- Closes a soccer robot's base and carries its camera tower. Datum: centre axis, y rearward, mm.
- Walls' inner faces: x ±228.5, y 210.5; 45° corners, 236.8 from the axis.
- Stands on six M6 posts: (±218.5, -82), (±218.5, 74), (±70, 200.5).
- Tower feet, M6: (±177.5, -127.5), (0, 194.3).
- Boards hang below on M3 standoffs, 4 in from each corner: 100 x 110 at (-168, -5); 110 x 80 at (55, 44); 70 x 56 at (0, 154), (±65, -26), (-65, 40), (150, -26).
- Two battery carriers, 68 (radial) x 123, lift out at (±124.5, 124.5). Their covers need M4 threads 73 either side, along the 123.
- Cables pass at (0, 104), 25 across.
- Moving motors need x ±155 free ahead of y -70.
- Load: 100 N sideways, 584 above the deck.
- Five a year.

One flat sheet does all of this, laser-cut from 3 mm aluminium with its edges broken by 0.3 mm, since hands reach past them.

The front tower feet set the thickness. A sideways knock gives 100 N x 584 mm = 58 N m, which the two feet, 355 mm apart, take as 165 N each. The nearest post is 61 mm away, so 10 N m bends a strip about 60 mm wide: 112 MPa against a yield of 193. A 2 mm sheet would reach 250 MPa.

The outline stays 0.5 mm off the walls. At the front a notch 324 mm wide clears the motors and leaves two arms, which carry the front feet. The battery openings are 73 x 128 mm, 2.5 mm clear of the carriers all round.

Posts and feet get plain 6.6 mm holes. Standoffs and the covers' nuts are pressed into the sheet, so no loose nut has to be held from below. A 30 mm hole takes a grommet for the cables.

The part in build123d (millimetres):

```python
"""Deck."""

from math import cos, radians, sin, sqrt
from build123d import *

HANDS = (1, -1)
CLEAR = {3: 3.4, 4: 4.5, 5: 5.5, 6: 6.6}  # ISO 273 medium
EDGE_BREAK = 0.3  # on the cut edges of sheets that are too large to tumble
FLOOR_GAP, BASE_T = 12, 6
BASE_TOP = FLOOR_GAP + BASE_T
DECK_TOP, DECK_T = 208, 3
HALF_W, HALF_L, CORNER, CORNER_R = 230, 212, 105, 30
WALL_T = 1.5
WALL_GAP = 0.5
SAFE_R = 4
DECK_NOTCH_X, DECK_NOTCH_Y, DECK_NOSE_Y = 162, -64, -146  # room for the roller motors
POST_T = 20
FRONT_POST_Y = -82
POST_Y = 74
POST_X = 70
DECK_PORT_Y, DECK_PORT_D = 104, 30
STRUT = 20
STRUT_THREAD = 16
LEAN, FRONT_Y, STRUT_X, SPLAY = 15, -140, 182, 22.5  # the front face, from the deck
REAR_Y = 198
REAR_LEAN = 25
FOOT_H = 24
CLINCH_D = 5.4
PACK_AT = 183
FOOT_T = 4
HATCH_IN = 7
HATCH_HOLE = (73, 128)
HATCH_SCREW = 73
BOARD_Z = 198
BOARD_HOLE_IN = 4
STANDOFF_D = 4.2
DRIVER = (70, 56)
POWER = (100, 110)
CONTROL = (110, 80)
DRIVERS_AT = [(0, 154), (-65, 40), (150, -26), (65, -26), (-65, -26)]  # rear, right and left wheel; left and right roller
POWER_AT, CONTROL_AT = (-168, -5), (55, 44)  # the fuses hang in a row just behind the right wall
FLIP = Rot(180, 0, 0)
DOWN = (Align.CENTER, Align.CENTER, Align.MAX)


def sind(a):
    return sin(radians(a))


def cosd(a):
    return cos(radians(a))


def frame(origin, x, z):
    return Location(Plane(origin=origin, x_dir=x, z_dir=z))


def corners(x, y):
    return [(-x, -y), (x, -y), (x, y), (-x, y)]


def at_height(place, z):
    """An upright place over or under the given one."""
    return Pos(place.position.X, place.position.Y, z)


POST_IN = WALL_T + POST_T / 2
POSTS = [Pos(h * (HALF_W - POST_IN), y, BASE_TOP) * Rot(0, 0, -90 * h) for h in HANDS for y in (FRONT_POST_Y, POST_Y)] + [Pos(h * POST_X, HALF_L - POST_IN, BASE_TOP) for h in HANDS]
FRONT = frame((0, FRONT_Y, DECK_TOP), (1, 0, 0), (0, -cosd(LEAN), sind(LEAN)))
REAR_STRUT = Pos(0, REAR_Y, DECK_TOP + FOOT_H) * Rot(REAR_LEAN, 0, 0)
FRONT_STRUTS = {h: FRONT * Pos(h * STRUT_X, 0, -STRUT / 2) * Rot(0, 0, h * SPLAY) * Rot(-90, 0, 0) for h in HANDS}


def strut_end(strut, z, inward):
    """The upright screw at a strut's end: it crosses the strut's middle half way down its thread."""
    axis = Plane(strut).z_dir
    spot = strut.position + axis * ((z + inward * STRUT_THREAD / 2 - strut.position.Z) / axis.Z)
    return Pos(spot.X, spot.Y, z) * (FLIP if inward > 0 else Location())


STRUTS = [(FRONT_STRUTS[1], DECK_TOP), (FRONT_STRUTS[-1], DECK_TOP), (REAR_STRUT, DECK_TOP + FOOT_H)]
STRUT_FEET = [strut_end(s, z, 1) for s, z in STRUTS]
BAYS = [Rot(0, 0, 90 - 45 * h) * Pos(PACK_AT, 0, 0) for h in HANDS]  # X outward
HATCHES = [b * Pos(-HATCH_IN, 0, 0) for b in BAYS]
HUNG = [(Pos(*xy, BOARD_Z) * FLIP, size) for xy, size in (*((xy, DRIVER) for xy in DRIVERS_AT), (POWER_AT, POWER), (CONTROL_AT, CONTROL))]  # boards under the deck, parts down


def board_holes(size):
    return corners(size[0] / 2 - BOARD_HOLE_IN, size[1] / 2 - BOARD_HOLE_IN)


BOARD_SEATS = [place * Pos(x, y, 0) for place, size in HUNG for x, y in board_holes(size)]
HATCH_SCREWS = [b * Pos(0, h * HATCH_SCREW, DECK_TOP + FOOT_T) for b in HATCHES for h in HANDS]


def plan(inset):
    """The base's octagon, so far inside the wall's outer face."""
    x, y, cut = HALF_W - inset, HALF_L - inset, CORNER - inset * (2 - sqrt(2))
    with BuildSketch() as sketch:
        shape = Polygon((x - cut, -y), (x, cut - y), (x, y - cut), (x - cut, y), (cut - x, y), (-x, y - cut), (-x, cut - y), (cut - x, -y), align=None)
        fillet(shape.vertices().sort_by(Axis.Y)[2:], CORNER_R - inset)
    return sketch.sketch


def drill(places, d, depth):
    """Holes that go down -Z from each place."""
    with Locations(*places):
        Cylinder(d / 2, depth, align=DOWN, mode=Mode.SUBTRACT)


def break_edges(sheet, t, size=EDGE_BREAK):
    """Chamfers a sheet's cut edges on both sides."""
    rims = [edge for face in sheet.faces() if face.area < t * face.outer_wire().length / 2 for edge in face.edges()]
    if size:
        chamfer([edge for edge in rims if rims.count(edge) == 1], size)


with BuildPart() as part:
    with BuildSketch() as sketch:
        add(plan(WALL_T + WALL_GAP))
        with Locations((0, DECK_NOSE_Y - 50)):
            Rectangle(2 * HALF_W, 100, mode=Mode.SUBTRACT)
        with Locations((0, DECK_NOTCH_Y - 60)):
            RectangleRounded(2 * DECK_NOTCH_X, 120, 10, mode=Mode.SUBTRACT)
        fillet(sketch.vertices().group_by(Axis.Y)[0], SAFE_R)
        with Locations(*HATCHES):
            RectangleRounded(*HATCH_HOLE, 4, mode=Mode.SUBTRACT)
        with Locations((0, DECK_PORT_Y)):
            Circle(DECK_PORT_D / 2, mode=Mode.SUBTRACT)
    extrude(amount=DECK_T)
    break_edges(part, DECK_T)
    drill([at_height(p, DECK_T) for p in POSTS + STRUT_FEET], CLEAR[6], DECK_T)
    drill([at_height(p, DECK_T) for p in BOARD_SEATS], STANDOFF_D, DECK_T)
    drill([at_height(p, DECK_T) for p in HATCH_SCREWS], CLINCH_D, DECK_T)

result = part.part
```
